Both ends of a robot's hollow aluminium arm must be closed against dust and fingers, which takes 400 closures a year. The arm's end is 168 mm wide for the first 42 mm of its 110 mm depth and then tapers to 100 mm, with 6 mm chamfers along the wide side; between two outer cells is one 88 mm wide and 91 mm deep with 4 mm corners, behind a 12 mm wall on the wide side and a 7 mm wall on the narrow side, and as an extrusion it may vary by several tenths of a millimetre. At the lower end the wide side is faced off by 1 mm, and the rim of the shoulder disc that is bolted to it comes level with the arm's end. Once the robot is built, a tool reaches the narrow side and both ends but not the wide side, and the closure carries nothing but a knock or a hand's push.

A lid alone would need screws in the end face, where all walls but the 12 mm one are 7 mm thick or less, which leaves 1 mm at best on each side of an M5 thread. So the cap has a plug that enters the middle cell, and two M5 screws through the narrow side's wall hold it.

The plug is 14 mm deep and 2 mm smaller than the cell both ways, which takes up the extrusion's tolerance. It is set off centre so that it lies on the wall the screws come through; they draw it tight there, and the play is left on the far side. Its 6 mm corners clear the cell's 4 mm ones. The threads are 11 mm deep, 24 mm apart, halfway along the plug.

The 4 mm lid follows the arm's outline and also covers the two outer cells, but its wide edge is set back by 2 mm. With the full outline it would stand 1 mm proud of the faced wide side at the lower end and meet the shoulder disc's rim with no gap, so the disc could hold it off the arm. Set back, it clears the disc by 1 mm and still laps the wall by 10 mm. Both caps are alike, so either fits either end. I mill it in one piece from 6061 plate: 400 a year of a simple shape needs no mould, and it takes the same paint as the arm.

The part in CadQuery (millimetres):

```python
"""Arm cap. The arm's end face is at z = 0, with the lid above it and the plug below; the arm's wide side is at y = 95, its narrow side at y = 205."""

import cadquery as cq

PITCH = 0.8  # M5
TAP_DRILL = 4.2

ARM_HALF = 84
DISC_Y = (76, 96)
ARM_SEAT = DISC_Y[1]
ARM_Y, ARM_KNEE, ARM_BACK, ARM_EDGE = (ARM_SEAT - 1, 205), 137, 50, 6
ARM_FACE_WALL = 12
ARM_WALL = 7
ARM_CELL = 44
CAP_LID, CAP_PLUG, CAP_PLAY = 4, 14, 2  # the play takes up the extrusion's tolerance
CAP_SETBACK = 2  # of the lid's wide edge from the arm's, so that it clears the shoulder disc by 1
ARM_INSIDE = ARM_Y[0] + ARM_FACE_WALL
CAP_TAPS = {"d": 5, "thread": 11, "points": [(0, -12), (0, 12)]}


def cap_lid():
    half = [
        (ARM_HALF - ARM_EDGE, ARM_Y[0]),
        (ARM_HALF, ARM_Y[0] + ARM_EDGE),
        (ARM_HALF, ARM_KNEE),
        (ARM_BACK, ARM_Y[1]),
    ]
    points = half + [(-x, y) for x, y in reversed(half)]
    setback = cq.Workplane("XY", origin=(0, ARM_Y[0], 0)).box(
        2 * ARM_HALF, 2 * CAP_SETBACK, CAP_LID, centered=(True, True, False)
    )
    return cq.Workplane("XY").polyline(points).close().extrude(CAP_LID).cut(setback)


def cap_plug():
    """It bears on the cell's outer wall, against which its screws draw it."""
    start = ARM_INSIDE + CAP_PLAY
    return (
        cq.Workplane("XY", origin=(0, start, -CAP_PLUG))
        .box(2 * ARM_CELL - CAP_PLAY, ARM_Y[1] - ARM_WALL - start, CAP_PLUG, centered=(True, False, False))
        .edges("|Z")
        .fillet(6)
    )


cap = cap_lid().union(cap_plug())

result = (
    cap.copyWorkplane(cq.Workplane("ZX", origin=(0, ARM_Y[1] - ARM_WALL, -CAP_PLUG / 2)))
    .pushPoints(CAP_TAPS["points"])
    .cboreHole(TAP_DRILL, CAP_TAPS["d"], CAP_TAPS["thread"], depth=CAP_TAPS["thread"] + 2 * PITCH)
)
```
